28 magnets have to be glued inside a motor's steel ring at an even pitch. They pull and push each other while the glue sets. We want a spacer that stays in the motor and holds both ends of every magnet in place, 1,500 a year.

Measure heights from the end plate's rim, on which it stands. The ring's bore is 64.7 mm and ends at 26. The magnets are 5.5 mm wide and 25 mm long, stand from 1 to 26, and are 1.7 mm thick at their edges. They are set in from the middle outward. The stator inside has a radius of 30 mm.

Above the ring a fixed skirt with a 66 mm bore starts at 26.5. Coarse dirt should not get straight through that 0.5 mm gap. The spacer must not short the magnets' flux.

A flat ladder gives the pitch from the laser's accuracy and needs no mould. I cut it from 5052-H32, which is non-magnetic and rolls well, roll it to a hoop and anodise it black.

The sheet is 0.61 mm thick, well below the magnets' edges, so it stays far from the stator. The hoop is 64.64 mm outside, which leaves 0.03 mm for glue in the ring.

Each of the 28 windows is 5.65 × 25.15 mm. That 0.15 mm of play lets a magnet drop in from the middle and still holds its place. Bars of about 1.5 mm remain between windows, joined by a 1 mm rail at each end.

The upper rail ends at 27.15. It stands 0.65 mm inside the skirt, with nearly 0.7 mm of radial room, and screens the running gap. The 0.2 mm seam lies in the middle of a window, so every bar stays whole.

CAD program (CadQuery, mm):

```python
"""Magnet cage. A ladder of sheet, rolled to the ring's bore, with a window for each magnet. Its upper rail screens the running gap."""

import cadquery as cq

GLUE = 0.03                     # bond line
FRONT_Z = 9
STACK_Z = 10
POLES = 28
MAGNET_L = 25
MAGNET_W = 5.5
RING_BORE = 64.7
CAGE_T, CAGE_PLAY, CAGE_SEAM = 0.61, 0.15, 0.2                         # rolled ladder that spaces the magnets
CAGE_D, CAGE_RAIL = RING_BORE - 2 * GLUE, STACK_Z - FRONT_Z
CAGE_WINDOW = (MAGNET_W + CAGE_PLAY, MAGNET_L + CAGE_PLAY)
CAGE_H = CAGE_WINDOW[1] + 2 * CAGE_RAIL

windows = (
    cq.Workplane("XY", origin=(0, 0, CAGE_RAIL))
    .polarArray(CAGE_D / 2, 0, 360, POLES)
    .rect(4 * CAGE_T, CAGE_WINDOW[0])
    .extrude(CAGE_WINDOW[1])
)
seam = (                                            # the rails' ends meet in the first window
    cq.Workplane("XY")
    .center(CAGE_D / 2, 0)
    .rect(4 * CAGE_T, CAGE_SEAM)
    .extrude(CAGE_H)
)
cage = (
    cq.Workplane("XY")
    .circle(CAGE_D / 2)
    .extrude(CAGE_H)
    .faces(">Z")
    .workplane()
    .hole(CAGE_D - 2 * CAGE_T)
    .cut(windows)
    .cut(seam)
)

result = cage
```
